The encoder on a sheet folder's left folding pivot sits under a box cover whose band of bent 2 mm sheet reaches 110 mm out from the frame's flat outer face, from 245 mm below the pivot's axis to 60 mm above it, with the upper outer corner cut off by 30 × 30 mm and outer bend radii of 4 mm. We need the wall that closes the band's front edge, 90 mm ahead of the axis, and that also holds the whole cover on the frame, which has M6 threads 110 mm ahead of the axis, 53 mm below and 35 mm above it, and whose face ends 150 mm ahead. The encoder's lead comes in through this wall, 55 mm out from the frame and 215 mm below the axis, in a rubber grommet made for a 25 mm hole in 2 mm sheet; 60 are needed a year.

One piece of sheet can both close the band and hold the cover. I cut it from 2 mm DC01, the thickness that the grommet grips, and give it a single bend. No tool has to be made for it.

The wall follows the band's outside, with its 30 mm bevel and 4 mm radii, so the weld runs along a flush edge. Along the frame it turns forward into a flange 32 mm wide over the full 305 mm of height. Because the flange points away from the box, both M6 screws stay in reach from the side with the cover in place. Their 6.6 mm holes lie 18 mm ahead of the wall's face.

The 25 mm hole for the lead is cut with the outline. After welding, the cover is powder-coated as one.

CAD program (build123d, mm):

```python
"""Left pivot cover front.

x = 0 is the frame's outer face, and the box lies toward -x; y = 0 is the wall's front face, 92 ahead of the pivot's axis;
z = 0 is the floor, with the axis at 1115. The constants count x from the machine's middle and y from the axis.
"""

from build123d import *

def mid(span):
    return (span[0] + span[1]) / 2


def wide(span):
    return span[1] - span[0]


SHEET = 2  # thickness of the cover's sheet
CLEAR = {3: 3.4, 4: 4.5, 5: 5.5, 6: 6.6, 8: 9, 10: 11, 12: 13.5, 16: 17.5, 20: 22}  # ISO 273 medium
HEAD_X = (1755, 1795)
PIVOT_COVER_X, PIVOT_COVER_Y, PIVOT_COVER_Z, PIVOT_COVER_BEVEL = (HEAD_X[1], 1905), (-45, 92), (870, 1175), 30
PIVOT_COVER_SCREWS = ((110, 1062), (110, 1150))
COVER_EYE_X = 1850  # the encoder's lead enters the left cover's front here
GROMMET = (25, 19)  # hole and bore
GUARD_EYE = (169, 900)
X, Y, Z = Vector(1, 0, 0), Vector(0, 1, 0), Vector(0, 0, 1)
LOW = (Align.CENTER, Align.CENTER, Align.MIN)


def facing(point, way, across=None):
    """The place at a point whose z runs along way and whose x runs along across."""
    return Location(Plane(origin=point, z_dir=way, x_dir=across))


def block(xs, ys, zs, mode=Mode.ADD):
    """A box between three spans, in the part that is being built."""
    with Locations((mid(xs), mid(ys), mid(zs))):
        Box(abs(wide(xs)), abs(wide(ys)), abs(wide(zs)), mode=mode)


def boss(points, way, d, length, mode=Mode.ADD):
    """Cylinders that start at the points and run along way."""
    with Locations(*[facing(p, way) for p in points]):
        Cylinder(d / 2, length, align=LOW, mode=mode)


def drill(points, way, d, depth):
    boss(points, way, d, depth, Mode.SUBTRACT)


def folded(corners, t):
    """Section of a bent sheet: the corners of one face, with the metal to their left; the inner radius is t."""
    face = [Vector(c) for c in corners]
    ways = [(b - a).normalized() for a, b in zip(face, face[1:])]
    sides = [Z.cross(w) for w in ways]
    back = [p + (a + b) * (t / (1 + a.dot(b))) for p, a, b in zip(face, sides[:1] + sides, sides + sides[-1:])]
    with BuildSketch() as shape:
        Polygon(*face, *back[::-1], align=None)
        for p, q, a, b in zip(face[1:], back[1:], ways, ways[1:]):
            outer, inner = (p, q) if a.cross(b).Z > 0 else (q, p)
            fillet(shape.vertices().sort_by_distance(outer)[0], 2 * t)
            fillet(shape.vertices().sort_by_distance(inner)[0], t)
    return shape.sketch


def pivot_cover_outline():
    reach, bevel, (low, top) = wide(PIVOT_COVER_X), PIVOT_COVER_BEVEL, PIVOT_COVER_Z
    with BuildSketch() as shape:
        Polygon((0, low), (reach, low), (reach, top - bevel), (reach - bevel, top), (0, top), align=None)
        fillet(vertices().filter_by_position(Axis.X, 1, reach + 1), 2 * SHEET)
    return shape.sketch


def make_right_pivot_cover_front():  # with the flange that holds the cover
    with BuildPart() as cheek:
        extrude(Plane.XZ * pivot_cover_outline(), SHEET)
        block((0, 2 * SHEET), (-SHEET, 0), PIVOT_COVER_Z, Mode.SUBTRACT)
        extrude(Plane.XY.offset(mid(PIVOT_COVER_Z)) * folded([(0, 32), (0, -SHEET), (20, -SHEET)], SHEET), wide(PIVOT_COVER_Z) / 2, both=True)
        drill([(0, y - PIVOT_COVER_Y[1], z) for y, z in PIVOT_COVER_SCREWS], X, CLEAR[6], SHEET)
    return cheek.part


with BuildPart() as cheek:
    add(mirror(make_right_pivot_cover_front(), Plane.YZ, mode=Mode.PRIVATE))
    drill([(PIVOT_COVER_X[0] - COVER_EYE_X, 0, GUARD_EYE[1])], -Y, GROMMET[0], SHEET)

result = cheek.part
```
